Two of these uprights hold up one end of an overhead stacking gantry. Heights are above the floor.

- Below: a base plate whose top is at 20 mm.
- Above: a 6 mm cap whose top is at 1,880 mm.
- Side: a cross member, 200 mm square, meets the inner face from 1,680 to 1,880 mm.
- Loads at the top: 4 kN down, and 510 N along the gantry's beams when two loaded carriages brake. The top may then move 0.5 mm at most.
- An emergency stop button is mounted on the back of either upright, as the site chooses. Its centre is at 1,300 mm and its two M4 screws are 96 mm apart, one above the other.
- Packing hall, with passing pallet trucks. The yearly need is 120.

Sway decides the section, not strength. Taken as a cantilever 1,860 mm high, a 200 x 200 x 6 tube (28.3 million mm⁴) moves 510 x 1,860³ / (3 x 210,000 x 28.3 million) = 0.18 mm, well inside 0.5 mm. The bending stress at its foot is only 3 MPa. The 200 mm face also matches the cross member, so the weld runs along both edges of the joint.

The length follows from the plates: 1,880 - 20 - 6 = 1,854 mm. I saw it square from S235 tube and weld it to base, cap and cross member.

Every post gets the two M4 threads for the stop button, 1,232 and 1,328 mm from its lower end. That costs two threads, but it keeps both posts the same piece and leaves the choice of side to the site.

The model, in build123d:

```python
"""Portal post. z = 0 is its lower end, 20 mm above the floor; its back looks along -X."""

from build123d import *

TUBE = 200
WALL = 6
TUBE_R = 12
BASE_T = 20
CAP_T = 6
PORTAL_TOP = 1880
POST_L = PORTAL_TOP - BASE_T - CAP_T
EAR = 16
FAR_STOP = (72, 80, 55)
FAR_STOP_Z = 1300
X = Vector(1, 0, 0)
Z = Vector(0, 0, 1)


def rod(d, z0, z1, spots=((0, 0),), plane=Plane.XY, mode=Mode.ADD):
    with Locations(*(plane.location * Pos(x, y, min(z0, z1)) for x, y in spots)):
        Cylinder(d / 2, abs(z1 - z0), align=(Align.CENTER, Align.CENTER, Align.MIN), mode=mode)


def holes(plane, spots, d, depth):
    rod(d, -depth, 0, spots, plane, Mode.SUBTRACT)


def tube(w, h, length, wall=WALL, corner=TUBE_R):
    with BuildSketch() as section:
        RectangleRounded(w, h, corner)
        RectangleRounded(w - 2 * wall, h - 2 * wall, corner - wall, mode=Mode.SUBTRACT)
    extrude(section.sketch, length)


def side(normal, offset):
    """The face of a piece that looks along +-X or +-Y, with its second axis along Z."""
    return Plane(normal * offset, Z.cross(normal), normal)


def ear_holes(height):
    return [(0, way * (height + EAR) / 2) for way in (-1, 1)]


FAR_STOP_SCREWS = [(u, FAR_STOP_Z - BASE_T + v) for u, v in ear_holes(FAR_STOP[1])]  # either post takes the button

with BuildPart() as p:
    tube(TUBE, TUBE, POST_L)
    holes(side(-X, TUBE / 2), FAR_STOP_SCREWS, 4, WALL)

result = p.part
```
